Design the upper half of a drone flight controller's housing, which protects the board while leaving its plugs within reach. The board measures 29.4 x 42 mm with 2 mm corners and is 1.6 mm thick. Its upper face is the datum: pin headers 20.3 mm wide and 8 mm high face out at the front and rear, a socket 11 mm wide and 4.8 high faces left, and 2.4 mm holes at x ±12.2 and y ±10.5 mm let 2.2 mm tapping screws through from below, which reach 4.9 mm above the datum. The lower half has a 33 x 46 mm rim with 3.4 mm corners, 1.6 mm below the datum, and must not take the screws' clamping force away from the board; 4,000 are made a year, for use in dry air.

The cover is a box in PC-ABS, 12.75 mm high with 1.5 mm walls, injection moulded and parted at its rim. All three plug openings are notches that run down to that rim, 21.3 mm wide at front and rear and 12.4 mm at the left. The core shuts them off, so the mould needs no slides.

Four bosses of 4.4 mm come down to the board's face, each tied to the side wall by a short rib. Their pilot holes taper from 1.8 to 1.6 mm and are 9 mm deep, so the screws can't bottom. The cover's rim stops 0.25 mm short of the lower half. Without that gap the rims could meet first and leave the board loose between its bosses.

A shallow finger hollow is cut in each long upper edge.

The part in CadQuery (millimetres):

```python
"""Case cover. Its rim lies at z = 0 and the board's upper face, the datum, at z = 1.35; the front is +Y and the left -X."""

import cadquery as cq

DRAFT = 1
PLATE_T = 1.6
CASE, CASE_WALL, CASE_SPLIT, CASE_CORNER = (33, 46, 18), 1.5, 5, 3.4
CASE_SEAM = 0.25  # the rims stand apart, so that the screws clamp the board between the bosses
CASE_SCREWS = (24.4, 21)
CASE_BOSS_D = 4.4
CASE_WAIST_R, CASE_WAIST, CASE_WAIST_H = 32, 1, 4  # a finger hollow in each long upper edge
PIN_PITCH = 2.54
BANK_H = 8
BANK_W = 8 * PIN_PITCH
COVER_H = CASE[2] - CASE_SPLIT - CASE_SEAM


def drafted_block(width, length, corner, height, edge):
    """A block with rounded corners, drafted sides and a rounded upper edge."""
    outline = cq.Sketch().rect(width, length).vertices().fillet(corner)
    return (
        cq.Workplane("XY")
        .placeSketch(outline)
        .extrude(height, taper=DRAFT)
        .faces(">Z")
        .edges()
        .fillet(edge)
    )


def case_half(depth):
    """A tray, open at z = 0 and closed at z = depth."""
    outside = drafted_block(CASE[0], CASE[1], CASE_CORNER, depth, 0.5)
    inside = drafted_block(
        CASE[0] - 2 * CASE_WALL, CASE[1] - 2 * CASE_WALL, CASE_CORNER - CASE_WALL, depth - CASE_WALL, 0.6
    )
    return outside.cut(inside)


def cover_windows():
    """The notches for both pin headers and for the socket on the left."""
    bank_h = PLATE_T + BANK_H + 0.4
    socket_h = PLATE_T + 4.8
    banks = (
        cq.Workplane("XZ", origin=(0, 0, bank_h / 2))
        .placeSketch(cq.Sketch().trapezoid(BANK_W + 1, bank_h, 88.5))
        .extrude(CASE[1], both=True)
    )
    socket = (
        cq.Workplane("YZ", origin=(0, 0, socket_h / 2))
        .placeSketch(cq.Sketch().trapezoid(12.4, socket_h, 87))
        .extrude(-CASE[0])
    )
    return banks.union(socket)


def make_case_cover():
    on_board = PLATE_T - CASE_SEAM
    boss_h = COVER_H - CASE_WALL - on_board
    board = cq.Workplane("XY", origin=(0, 0, on_board))

    # four bosses, joined to the walls
    bosses = board.rarray(*CASE_SCREWS, 2, 2).circle(CASE_BOSS_D / 2).extrude(boss_h, taper=-0.6)
    webs = (
        board.rarray(CASE_SCREWS[0] + CASE_BOSS_D, CASE_SCREWS[1], 2, 2)
        .rect(1.6, 3)
        .extrude(boss_h, taper=-0.6)
    )

    pilot = cq.Solid.makeCone(0.9, 0.8, 9)
    pilots = board.rarray(*CASE_SCREWS, 2, 2).eachpoint(lambda loc: pilot.moved(loc), True)

    hollow = cq.Solid.makeCone(CASE_WAIST_R, CASE_WAIST_R + CASE_WAIST + 0.2, CASE_WAIST_H)
    waist_x = CASE[0] / 2 + CASE_WAIST_R
    waist = (
        cq.Workplane("XY", origin=(0, 0, COVER_H - CASE_WAIST_H))
        .pushPoints([(-waist_x, 0), (waist_x, 0)])
        .eachpoint(lambda loc: hollow.moved(loc), True)
    )

    cover = case_half(COVER_H).cut(cover_windows()).union(bosses.union(webs))
    for tool in pilots.vals() + waist.vals():
        cover = cover.cut(cq.Workplane(obj=tool))
    return cover


result = make_case_cover()
```
